Every cart must show its load rating and serial data on its side for life.

- The data need a clear field of at least 120 x 80 mm.
- The plate sits on a painted steel cover, 3 mm thick. Four M3 threads go right through the cover, at the corners of a rectangle 134 wide and 98 high. The screws are 4 mm long under a head of 5.6 diameter, and must not stick out behind.
- The cover's own screws are 750 apart, and its top edge is 86 above the middle of the thread pattern.
- Hands and cloths brush over it, in a dry hall at 0 to 40 °C.
- It carries no load.
- 40 a year, each with its own data.

The screws set the thickness. A 4 mm screw through a 1 mm plate ends flush with the back of the 3 mm cover.

The plate is 150 x 114, which puts each hole 8 mm from two edges and leaves the field between the screw heads free. The holes are 3.4 for M3, and the corners have a radius of 2.

I choose aluminium 5052-H32, since it stays readable without paint. With different data on each plate and 40 a year, a stamping tool makes no sense, so it is laser-cut. A cut edge on thin sheet can scratch a hand, so both rims are broken by 0.2.

A blank plate would show neither load rating nor serial data, and print would wear off under hands and cloths. So each cart's data are engraved 0.2 deep in the 128 x 92 between the screw heads, which leaves 0.8 of the sheet under them. The rating of 30 t is the same on every plate, while the serial number is set in the program for each cart. The capitals are about 10 high, and both lines stay within 120 x 80.

CAD program (build123d, mm):

```python
"""Rating plate."""

from build123d import *

THIN_BREAK = 0.2
LABEL_W = 150
LABEL_H = 114
LABEL_T = 1
DATA = {12: "MAX LOAD 30 t", -12: "SERIAL No. 001"}  # by height on the plate; set the number for each cart
DATA_SIZE = 14
DATA_DEPTH = 0.2  # engraved, as print would wear off
LABEL_HOLES = [(i * (LABEL_W / 2 - 8), j * (LABEL_H / 2 - 8)) for i in (1, -1) for j in (1, -1)]
CLEAR = {3: 3.4, 4: 4.5, 5: 5.5, 6: 6.6, 8: 9, 10: 11, 12: 13.5, 16: 17.5, 20: 22, 24: 26}


def holes(spots, d, plane=Plane.XY, depth=None):
    with Locations(plane), Locations(*spots):
        Hole(d / 2, depth)


def outline_edges(plate, seam=None):
    """The outline of both faces of a flat piece, but for a seam that runs across at this y."""
    return ShapeList(edge for face in plate.faces().filter_by(Plane.XY) for edge in face.outer_wire().edges() if round(edge.center().Y, 3) != seam)


with BuildPart() as plate:
    with BuildSketch():
        RectangleRounded(LABEL_W, LABEL_H, 2)
    extrude(amount=LABEL_T)
    chamfer(outline_edges(plate), THIN_BREAK)
    holes(LABEL_HOLES, CLEAR[3])
    with BuildSketch(Plane.XY.offset(LABEL_T)):
        for y, line in DATA.items():
            with Locations((0, y)):
                Text(line, DATA_SIZE)
    extrude(amount=-DATA_DEPTH, mode=Mode.SUBTRACT)

result = plate.part
```
